On a hand coffee grinder the wooden knob has to spin freely on the crank. Design the pin that carries it.

Datum is the crank's front face. The crank is 3 mm thick, with a 6.1 mm hole and an eye 13.5 mm across. The knob is 38 mm long with a 7.5 mm bore. A washer, 10 mm across, 1 mm thick with a 5.3 mm hole, goes over the knob's outer end. The joint is permanent: customers never take the knob off, and it must not work loose in ten years. The bench has hand tools and one small press.

The worst load is a jam, 150 N sideways, 28 mm above the datum. Hands may be damp. 20,000 a year.

A permanent joint made on a small press suggests a rivet at each end, so the steel must be soft enough to peen. I take C10C and cold head the blank, which wastes almost no metal, and blacken it.

An 11 mm collar, 2 mm thick, stands on the crank. A 6 mm tail goes through the hole and is peened to a 9 mm head. When the knob is pushed, the pin leans on the collar's edge, not on the tail alone. If the tail took all the bending it would see 150 x 28 / 21.2 = 198 MPa, which I expect the cold-worked steel to bear and will test.

The shank is 7 mm, 0.5 mm under the knob's bore. It is 0.4 mm longer than the knob and ends in a shoulder for the washer. The 5 mm tip is peened over the washer to 7.5 mm, so riveting clamps the washer on the shoulder and the knob stays free.

CAD program (CadQuery, mm):

```python
"""Knob pin."""

import cadquery as cq

CRANK_T = 3
KNOB_H = 38
PIN_D, PIN_COLLAR, PIN_COLLAR_T = 7, 11, 2
PIN_L = PIN_COLLAR_T + KNOB_H + 0.4
WASHER, TIP_D, TIP_PEEN = (5.3, 10, 1), 5, (7.5, 1.1)  # ISO 7089 M5, under the pin's peened tip
TAIL_D = 6
TAIL_PEEN = (9, 1.5)


def rounded(body, d, z, r):
    """Rounds the circular edge of diameter d at height z."""
    return (
        body.edges("%CIRCLE")
        .filter(lambda e: abs(e.radius() - d / 2) < 1e-3 and abs(e.Center().z - z) < 1e-3)
        .fillet(r)
    )


def peened(shank, z, d, height):
    return [(0, z + height), (d / 2, z + height), (d / 2, z), (shank / 2, z)]


# Tail, collar, shank and tip
tail = peened(TAIL_D, -CRANK_T, TAIL_PEEN[0], -TAIL_PEEN[1])
tip = peened(TIP_D, PIN_L + WASHER[2], *TIP_PEEN)
section = [
    *tail,
    (TAIL_D / 2, 0),
    (PIN_COLLAR / 2, 0),
    (PIN_COLLAR / 2, PIN_COLLAR_T),
    (PIN_D / 2, PIN_COLLAR_T),
    (PIN_D / 2, PIN_L),
    (TIP_D / 2, PIN_L),
    *tip[::-1],
]

pin = cq.Workplane("XZ").polyline(section).close().revolve(360, (0, 0), (0, 1))

pin = rounded(pin, TAIL_PEEN[0], -CRANK_T - TAIL_PEEN[1], TAIL_PEEN[1] - 0.2)
pin = rounded(pin, PIN_COLLAR, 0, 0.3)
pin = rounded(pin, PIN_COLLAR, PIN_COLLAR_T, 0.5)
pin = rounded(pin, PIN_D, PIN_COLLAR_T, 0.2)
pin = rounded(pin, TIP_PEEN[0], PIN_L + WASHER[2] + TIP_PEEN[1], TIP_PEEN[1] - 0.2)

result = pin
```
